The plastic skirt round the base of a delivery robot hangs from the steel floor at six places, and has to come off downward for service. Take as datum the line where the floor's underside meets the skirt's inner face. From there the wall runs down 32 mm to its edge and leans outward by 1.5 degrees; at four of the places it is also bowed to a radius of about 1.5 m. The floor has an M5 thread 36 mm inward, and its flat underside starts up to 22 mm inward. Feet and trolleys knock the skirt's lower edge with up to 100 N, on floors that are mopped. 3,600 a year.

This is a plain angle: one leg on the wall, one foot under the floor. I make it from 2 mm S235, laser cut, bent once and zinc plated against the mop water.

The leg is 28 mm long, so it ends 4 mm above the skirt's edge and stays out of sight. It is bent to the wall's 1.5 degrees and bonded on, which leaves no screw head outside. Over its 40 mm width the bowed wall departs by only about 0.13 mm, which the adhesive fills, so one part serves all six places.

The foot reaches 44 mm inward and has a 6.6 mm hole at 36 mm. An M5 screw has 0.8 mm of play there on each side, to centre the skirt before tightening. A 100 N knock 32 mm below the bend gives 3.2 N m, or 120 MPa in the 40 × 2 mm section.

The model, in CadQuery:

```python
"""Skirt bracket."""

import math
import cadquery as cq

SKIRT_Z = 64
SEAM_Z = 182
SKIRT_ROWS = [(SKIRT_Z, 0), (SEAM_Z, 3)]
BRACKET_T, BRACKET_W, BRACKET_FOOT, BRACKET_SCREW, BRACKET_HOLE, BRACKET_Z = 2, 40, 44, 36, 6.6, 68  # six angles hold the skirt under the pan
PAN_Z = 96


def tan(angle):
    return math.tan(math.radians(angle))


SKIRT_DRAFT = math.degrees(math.atan2(SKIRT_ROWS[1][1], SEAM_Z - SKIRT_Z))


def angle_line(drop):
    """The outer face of an angle that lies on the skirt's wall, (outward, up)."""
    return [(drop * tan(SKIRT_DRAFT), -drop), (0, 0), (-BRACKET_FOOT, 0)]


BRACKET_LINE = angle_line(PAN_Z - BRACKET_Z)

# the inner face, one sheet thickness away
lean = math.radians(SKIRT_DRAFT)
tip_y, tip_z = BRACKET_LINE[0]
inner_corner = (BRACKET_T * (math.tan(lean) - 1 / math.cos(lean)), -BRACKET_T)
inner_line = [
    (-BRACKET_FOOT, -BRACKET_T),
    inner_corner,
    (tip_y - BRACKET_T * math.cos(lean), tip_z - BRACKET_T * math.sin(lean)),
]

result = (
    cq.Workplane("YZ")
    .polyline(BRACKET_LINE + inner_line)
    .close()
    .extrude(BRACKET_W / 2, both=True)
    # the bend
    .edges(cq.selectors.NearestToPointSelector((0, 0, 0)))
    .fillet(2 * BRACKET_T)
    .edges(cq.selectors.NearestToPointSelector((0, *inner_corner)))
    .fillet(BRACKET_T)
    # the screw hole in the foot
    .faces(">Z")
    .workplane(origin=(0, -BRACKET_SCREW, 0))
    .hole(BRACKET_HOLE)
)
```
